Turning at 2,700 rpm, this rotor carries a robotic mower's three swinging blades, each of which pulls outward with about 21 N. From the flange face of the motor's hub, which is 40 mm across with a 14 mm spigot 3 mm long below it and three M4 threads at 14.5 mm radius, the blades' M4 pivot screws come from below at 75 mm radius and seat 6 mm down, and a fixed guard plate lies 10.8 mm up. Wet grass, stones and up to 0.24 N m of torque act on it, nothing may hang where grass could catch, and 20,000 are needed a year.

Speed itself is no problem: at the rim of a disc of 84 mm radius the hoop stress is 1,360 kg/m³ × (23.7 m/s)² = 0.8 MPa. Stones are, so I choose PA6-GF30, moulded 3 mm thick.

The underside is nearly flat and smooth, because it slides over the cut grass. The middle is raised by 3 mm, so the hub screws' heads lie within the recess. A 14.2 mm hole centres the disc on the spigot.

All stiffening is on top. The rim turns up to 9 mm, and six low ribs run out to it between the pivots. The top edge stays 7.8 mm below the guard.

At each pivot a boss, 11 mm across and 9 mm deep with the plate, takes a threaded metal insert, since blades are changed often and a thread in plastic would wear out. Ribs, bosses and the rim's inside lie in one mould half, the rim's outside in the other, without slides.

CAD program (OpenSCAD, mm):

```openscad
// Blade disc. It turns about z, which starts at the ground; the hub's flange face is at z = 52.2.

$fn = 96;
eps = 0.01;

CUT_Z = 45;
WALL = 3;
PIN_DRAFT = 0.6;
CLEAR = 4.5;

DISC_R = 84;
DISC_Z = CUT_Z + 1.2;
BLADE_R = 75;
BLADES = 3;
HUB_FLANGE = DISC_Z + 6;

function polar(r, degrees) = [r * cos(degrees), r * sin(degrees)];

HUB_SCREWS = [for (k = [0:2]) polar(14.5, 60 + 120 * k)];

top = DISC_Z + WALL;
pivots = [for (k = [0:BLADES - 1]) polar(BLADE_R, 360 * k / BLADES)];

// The rim's rounded lower edge, between the flat underside and the sloping outside.
RIM_SLOPE = 0.4;
RIM_ROUND = 1;
rim_turn = atan2(9, RIM_SLOPE);
rim_arc = [for (k = [0:24])
    [DISC_R - RIM_SLOPE - RIM_ROUND * tan(rim_turn / 2), DISC_Z + RIM_ROUND]
        + polar(RIM_ROUND, -90 + rim_turn * k / 24)];

// A boss or core pin, d across at z0 and narrowing toward z1.
module peg(at, d, z0, z1, draft = PIN_DRAFT) {
    high = z1 - z0;
    translate([at[0], at[1], z0])
        cylinder(h = high, r1 = d / 2, r2 = d / 2 - high * tan(draft));
}

module bore(at, d, z0, z1) {
    peg(at, d, z0 - eps, z1 + eps, 0);
}

// A wall along x from a to b, rooted at z0 and narrowing by the draft.
module rib(a, b, thick, z0, z1, draft = PIN_DRAFT) {
    high = z1 - z0;
    inset = high * tan(draft);
    translate([(a + b) / 2, 0, z0])
        linear_extrude(height = high, scale = [1 - 2 * inset / (b - a), 1 - 2 * inset / thick])
            square([b - a, thick], center = true);
}

module disc() {
    rotate_extrude($fn = 360)
        polygon(concat(
            [
                [7.1, HUB_FLANGE - WALL],
                [21, HUB_FLANGE - WALL],
                [25, DISC_Z],
                [55, DISC_Z],
                [55.5, DISC_Z + 0.6],
                [56.5, DISC_Z + 0.6],
                [57, DISC_Z]
            ],
            rim_arc,
            [
                [DISC_R, DISC_Z + 9],
                [DISC_R - 2.4, DISC_Z + 9],
                [DISC_R - 2.7, top],
                [26, top],
                [22, HUB_FLANGE],
                [7.1, HUB_FLANGE]
            ]
        ));
}

difference() {
    union() {
        disc();
        for (at = pivots)
            peg(at, 11, top - 1, DISC_Z + 9);
        for (k = [0:2 * BLADES - 1])
            rotate(30 + 360 * k / (2 * BLADES))
                rib(24, DISC_R - 2, 2, top - 1, top + 1.6);
    }
    for (at = pivots)
        bore(at, 5, DISC_Z, DISC_Z + 9);
    for (at = HUB_SCREWS)
        bore(at, CLEAR, DISC_Z, HUB_FLANGE);
}
```
